Inside a vacuum evaporator, a thin tungsten boat is heated by passing 250 A through it. Your part carries one end of it on a water-cooled electrode, and leads both current and heat away.

The datum is the electrode's axis, at its flat top, 22 mm across with an M8 thread. The boat lies level, 12 mm above that top. It is 12 wide and 0.3 thick, and its end is 22.5 mm from the axis; the rest runs on outward. A loose jaw, 12 × 30 × 5 mm, presses on the last 12 mm with two M4 screws, 28.5 mm from the axis and 8.1 to either side of the centre line.

About 260 W arrives from the boat. The next electrode is 50 mm to the side and must stay electrically apart. Users change boats often, with gloves on. 120 a year.

Current and heat both ask for copper, and vacuum asks for the oxygen-free grade. It is a plain milled block, 47.5 × 30 × 14 mm, held by one M8 screw through a 9 mm hole.

Width is settled by the jaw: 30 mm, which leaves 20 mm to the next clamp. At its weakest, across the two M4 threads, it has (30 − 8) × 12 = 264 mm², or about 1 A/mm². The heat's 28.5 mm path costs 260 × 0.0285/(390 × 0.00036) = 53 K, which the cooled electrode can stand.

The boat's end lies on a step cut 2 mm deep. The step's shoulder is 22.4 mm from the axis, 0.1 mm beyond the boat's end, and the jaw screws pass 0.1 mm from the boat's edges. So a gloved user pushes the boat in until it stops, and it is in line before the jaw is tightened.

CAD program (CadQuery, mm):

```python
"""Boat clamp."""

import cadquery as cq

CLEAR = {3: 3.4, 4: 4.5, 5: 5.5, 6: 6.6, 8: 9}  # clearance holes
BOAT_LONG = 75
ELECTRODE_X = 60
CLAMP_T = 14
BOAT_SEAT = 12
JAW_X = 31.5
JAW_SCREW_Y = 8.1
BOTH = (-1, 1)


def block(x0, x1, y0, y1, z0, z1):
    return cq.Workplane("XY").box(x1 - x0, y1 - y0, z1 - z0, centered=False).translate((x0, y0, z0))


def jaw_holes(ys):
    return [(JAW_X - ELECTRODE_X, y + j * JAW_SCREW_Y) for y in ys for j in BOTH]


def make_boat_clamp(ys):
    """The block on an electrode that carries one end of the boats at ys."""
    y0, y1 = ys[0] - 15, ys[-1] + 15
    clamp = block(JAW_X - ELECTRODE_X - 6, 13, y0, y1, 0, CLAMP_T).edges("|Z").fillet(2)
    seat = block(-ELECTRODE_X, BOAT_LONG / 2 + 0.1 - ELECTRODE_X, y0, y1, BOAT_SEAT, CLAMP_T)
    bolt_hole = cq.Workplane("XY").circle(CLEAR[8] / 2).extrude(CLAMP_T)
    screw_holes = cq.Workplane("XY").pushPoints(jaw_holes(ys)).circle(4 / 2).extrude(CLAMP_T)
    return clamp.cut(seat).cut(bolt_hole).cut(screw_holes)


result = make_boat_clamp((0,))
```
